Between a robot's elbow joint and its forearm we need a hollow, sealed corner that wires can pass through. The origin is the mouth of the joint's seat, with z out along the joint's axis.

Joint end: a spigot 101.9 mm across, stepping to 100.1 at its nose, enters 14 mm. It has ten radial M4 threads 6 mm inside the mouth, from 18°, and a 3 mm pin at 0° standing 1.2 mm proud. Its 2 mm O-ring seals at the nose. The joint is 112 mm across.

Forearm end: mouth at x = 92, z = −70, facing +x. A flange 77.1 mm across and 7 mm deep, with an O-ring, is drawn inward by eight M4 × 16 screws on a 60 mm circle, from 22.5°; a 3 mm pin sits on that circle at 0°, which is toward −z, and stands 3 mm proud. The forearm is 88 mm across.

Spring strips 0.61 mm thick, 10.3 and 8.3 mm wide, lie flush round the two ends. Peak moment: 170 N m. Wet kitchen, 500 a year.

A curved hollow body with two machined ends is a natural casting. At 500 a year, sand moulds with one core cost far less to set up than a die, so I use A356 and paint it.

The bend runs through circles that shrink from 112 to 88 mm, which keeps the outside smooth and the wires' way wide. Its wall is 4 mm through the middle and thicker toward both ends. Even an 88 mm tube with that wall would see only 170 N m / 21,200 mm³ = 8 MPa.

At the joint end I turn a stepped socket, with countersunk holes for the radial screws under the strip's groove, and a keyway for the pin. A cone leads the O-ring into its smaller bore.

The forearm end is a shallow socket with a solid floor, just over 9 mm thick at the screws. M4 × 16 screws pass the 7 mm flange and grip 9 mm of it. A 48 mm opening in the floor lets the wires through.

CAD program (CadQuery, mm):

```python
"""Elbow piece."""

import math
import cadquery as cq

ELBOW_SIDE, ELBOW_FORWARD = 70, 92  # the elbow piece's two legs
ELBOW_STRAIGHT = 17  # at each socket
WALL = 4  # castings
PLAY = 0.04
FLOAT = 0.02  # on diameter: the play of the forearm pin's reamed hole
KEY_PIN = 3
PIN_PROUD = 3
KEYWAY_DEPTH = 2
KEYWAY_ROUND = 1.2
SHOULDER = 4  # thickness of the floor of a housing's socket
BAND_T = 0.61
BAND_LAND = 0.75
RIM_BREAK = 0.3
SINK = 0.3  # seam screw heads, under the groove's floor


class ROOT:
    socket, lead, way, flare = 7, 0.6, 24, 1.5
    screw, screws, screw_r = 4, 8, 30


CLEAR = {3: 3.4, 4: 4.5, 5: 5.5, 6: 6.6, 8: 9}
CONE = 2.24  # ISO 10642 head, in diameters
NOSE, NOSE_L, NOSE_CONE = 0.9, 5, 1.5  # a seam steps in beyond its screws, so that the O-ring passes clear of their holes


class Joint:
    """A joint's sizes, and the stations along its axis that follow from them."""

    def __init__(self, d, socket, socket_wall, band_w, seam_screw, seam_screws):
        self.r = d / 2
        self.socket, self.socket_wall = socket, socket_wall
        self.band_w = band_w
        self.seam_screw, self.seam_screws = seam_screw, seam_screws
        self.spigot_r = self.r - socket_wall
        self.nose_r = self.spigot_r - NOSE
        self.seam_z = BAND_LAND + band_w / 2


MEDIUM = Joint(  # the elbow joint
    d=112, socket=14, socket_wall=5, band_w=10.5, seam_screw=4, seam_screws=10,
)
SMALL = Joint(  # the wrist joints, whose diameter the forearm's ends share
    d=88, socket=12, socket_wall=4.5, band_w=8.5, seam_screw=3, seam_screws=8,
)

ELBOW_MOUTH = cq.Plane.XY()
ELBOW_END = cq.Plane(origin=(ELBOW_FORWARD, 0, -ELBOW_SIDE), xDir=(0, 0, -1), normal=(1, 0, 0))


def turned(profile, at):
    """A round piece from its half section (r, z), revolved about the z of its place."""
    half = cq.Plane(origin=at.origin, xDir=at.xDir, normal=at.yDir * -1)
    return cq.Workplane(half).polyline(profile).close().revolve(360, (0, 0, 0), (0, 1, 0))


def socket_bore(j):
    """The pilot bore, then a cone that leads the O-ring into the sealing bore."""
    cone = NOSE_L - j.socket
    return [(0, 0), (j.spigot_r + 0.5, 0), (j.spigot_r, -0.5), (j.spigot_r, cone), (j.nose_r, cone - NOSE_CONE), (j.nose_r, -j.socket), (0, -j.socket)]


def keyway(j):
    """A socket's keyway, from the mouth inward."""
    length = j.seam_z + KEY_PIN / 2 + 0.3
    return (
        cq.Workplane("XY")
        .box(2 * KEYWAY_DEPTH, KEY_PIN + PLAY, length, centered=(True, True, False))
        .edges("|Z")
        .fillet(KEYWAY_ROUND)
        .translate((j.spigot_r, 0, -length))
    )


def band_groove(j, at):
    groove = [(j.r - BAND_T, -BAND_LAND), (j.r + 1, -BAND_LAND), (j.r + 1, -BAND_LAND - j.band_w), (j.r - BAND_T, -BAND_LAND - j.band_w)]
    return turned(groove, at)


def seam_holes(j):
    """The countersunk holes of a socket, whose mouth is at z = 0 and opens toward +z."""
    hole_r, depth = CLEAR[j.seam_screw] / 2, j.socket_wall + 1
    mouth_r = CONE * j.seam_screw / 2 + SINK + 0.05
    hole = (
        cq.Workplane("XY")
        .polyline([(0, 0), (0, mouth_r), (hole_r - mouth_r, hole_r), (-depth, hole_r), (-depth, 0)])
        .close()
        .revolve(360, (0, 0, 0), (1, 0, 0))
        .val()
    )
    return (
        cq.Workplane("XY", origin=(0, 0, -j.seam_z))
        .polarArray(j.r - BAND_T + 0.05, 180 / j.seam_screws, 360, j.seam_screws)
        .eachpoint(lambda place: hole.moved(place), True)
    )


def branch_way(j):
    """Radius of the cored opening in the floor of a joint housing's socket; the ends of this piece's bend are 4 wider in radius."""
    return j.spigot_r - SHOULDER - 4


def root_bore():
    """The elbow piece's socket for the forearm's flange, with a cone that leads the O-ring in."""
    return [(0, 0), (SMALL.nose_r + ROOT.lead, 0), (SMALL.nose_r, -NOSE_CONE), (SMALL.nose_r, -ROOT.socket), (0, -ROOT.socket)]


ELBOW_WALLS = (MEDIUM.r - branch_way(MEDIUM) - 4, 5, WALL, WALL, WALL, 5, SMALL.r - branch_way(SMALL) - 4)


def elbow_body(walls):
    """The bend: circles that span from a small inner arc to a wide outer one, each less its wall."""
    x, z = ELBOW_FORWARD - ELBOW_STRAIGHT, -ELBOW_STRAIGHT
    circles = []
    for n, wall in enumerate(walls):
        turn = math.pi / 2 * n / (len(walls) - 1)
        inner = cq.Vector(x - (x - MEDIUM.r) * math.cos(turn), 0, z - (ELBOW_SIDE - SMALL.r + z) * math.sin(turn))
        outer = cq.Vector(x - (x + MEDIUM.r) * math.cos(turn), 0, z - (ELBOW_SIDE + SMALL.r + z) * math.sin(turn))
        across = (inner - outer).normalized()
        plane = cq.Plane(origin=(inner + outer) * 0.5, xDir=across, normal=across.cross(cq.Vector(0, 1, 0)))
        circles.append(cq.Workplane(plane).circle((inner - outer).Length / 2 - wall).val())
    return cq.Workplane(obj=cq.Solid.makeLoft(circles))


def elbow_skin():
    mouth = cq.Workplane(ELBOW_MOUTH).circle(MEDIUM.r).extrude(-ELBOW_STRAIGHT).faces(">Z").edges().chamfer(RIM_BREAK)
    end = cq.Workplane(ELBOW_END).circle(SMALL.r).extrude(-ELBOW_STRAIGHT).faces(">X").edges().chamfer(RIM_BREAK)
    return elbow_body([0] * len(ELBOW_WALLS)).union(mouth).union(end)


def root_way():
    """The cored opening in the floor of the forearm's socket, which flares into the bend."""
    return [(0, 0), (ROOT.way, 0), (ROOT.way, ROOT.flare - ELBOW_STRAIGHT), (SMALL.r - ELBOW_WALLS[-1], -ELBOW_STRAIGHT), (0, -ELBOW_STRAIGHT)]


root_holes = (
    cq.Workplane(ELBOW_END)
    .workplane(offset=-ROOT.socket)
    .polarArray(ROOT.screw_r, 180 / ROOT.screws, 360, ROOT.screws)
    .circle(ROOT.screw / 2)
    .extrude(ROOT.socket - ELBOW_STRAIGHT)
)
root_pin = (
    cq.Workplane(ELBOW_END)
    .workplane(offset=-ROOT.socket)
    .moveTo(ROOT.screw_r, 0)
    .circle((KEY_PIN + FLOAT) / 2)
    .extrude(-PIN_PROUD - 0.3)
)

result = (
    elbow_skin()
    .cut(elbow_body(ELBOW_WALLS))
    .cut(cq.Workplane(ELBOW_MOUTH).circle(MEDIUM.r - ELBOW_WALLS[0]).extrude(-ELBOW_STRAIGHT))
    .cut(turned(root_way(), ELBOW_END))
    .cut(turned(socket_bore(MEDIUM), ELBOW_MOUTH))
    .cut(band_groove(MEDIUM, ELBOW_MOUTH))
    .cut(keyway(MEDIUM))
    .cut(seam_holes(MEDIUM))
    .cut(turned(root_bore(), ELBOW_END))
    .cut(band_groove(SMALL, ELBOW_END))
    .cut(root_holes)
    .cut(root_pin)
)
```
